This rod carries the pull of a spring balancer from its piston to a bearing eye on a robot's arm. From the rod's seat in the piston, the eye's shoulder lies 578 mm away. The piston has a 70.06 mm recess, 8 mm deep, and an M30 × 2 screw that reaches 46 mm beyond its floor; the eye has an M30 × 2 shank 45 mm long. Between them the rod slides 114 mm through a greased bronze guide of 70.1 mm bore, at up to 0.12 m/s. The pull swings between 68 and 103 kN with every arm movement, three shifts a day. The outer end is exposed to glass dust and splashes. 300 rods are needed each year.

The guide wants a hard, smooth, rustproof surface, and both ends want an M30 × 2 thread. Ground hollow shaft in hardened steel, 70 mm outside and 28 mm inside, supplies most of this as bought. The 28 mm bore is already the tapping size for M30 × 2, so the rod is only faced to 578 mm, chamfered and tapped 52 mm deep at each end.

Hard chrome, 10 µm thick, protects the running surface from dust and water.

Strength is ample: across the threads the section is 3,140 mm², and 103 kN gives 33 MPa. The diameter follows from the guide and the piston's recess. The flat end faces carry the clamping force of screw and eye, so the threads see little of the load's swing.

The model, in FreeCAD:

```python
"""Piston rod."""

import math
import FreeCAD as App
import Part
from FreeCAD import Vector

SHOULDER_X, SHOULDER_Z = 330, 780  # axis 2 from axis 1 and from the underside of the base
POSE = {1: 90, 2: -41, 3: 57, 4: 0, 5: -16, 6: 0}


def sin(degrees):
    return math.sin(math.radians(degrees))


def cos(degrees):
    return math.cos(math.radians(degrees))


def polar(radius, angle):
    return radius * cos(angle), radius * sin(angle)


BALANCER_PIN_R, BALANCER_PIN_ANGLE = 115, 195
TRUNNION = Vector(-310, -320, 612)
BALANCER_REAR = -170
ROD_D = 70


def balancer_pin(lean):
    """The pin on the lower arm, seen from the trunnions: how far."""
    x, z = polar(BALANCER_PIN_R, BALANCER_PIN_ANGLE - lean)
    return math.hypot(x + SHOULDER_X - TRUNNION.x, z + SHOULDER_Z - TRUNNION.z)


ROD_IN = balancer_pin(0)
ROD_NOW = balancer_pin(POSE[2])
PISTON_T = 26
PISTON_HUB = 34
ROD_THREAD = 30
ROD_PITCH = 2
PISTON_X = BALANCER_REAR + 2 + PISTON_T + ROD_NOW - ROD_IN  # the inner spring's seat on it
EYE_NECK = 85
ROD_X = PISTON_X + PISTON_HUB - 8
ROD_L = round(ROD_NOW - EYE_NECK - ROD_X)
ROD_BORE_R = (ROD_THREAD - ROD_PITCH) / 2
TAP_DEPTH = 52

piece = Part.makeCylinder(ROD_D / 2, ROD_L)
piece = piece.makeChamfer(1, [e for e in piece.Edges if isinstance(e.Curve, Part.Circle)])
piece = piece.cut(Part.makeCylinder(ROD_BORE_R, ROD_L))

# piston screw
piece = piece.cut(Part.makeCylinder(ROD_THREAD / 2, TAP_DEPTH))
# eye
piece = piece.cut(Part.makeCylinder(ROD_THREAD / 2, TAP_DEPTH, Vector(0, 0, ROD_L - TAP_DEPTH)))

result = piece
Part.show(result)
```
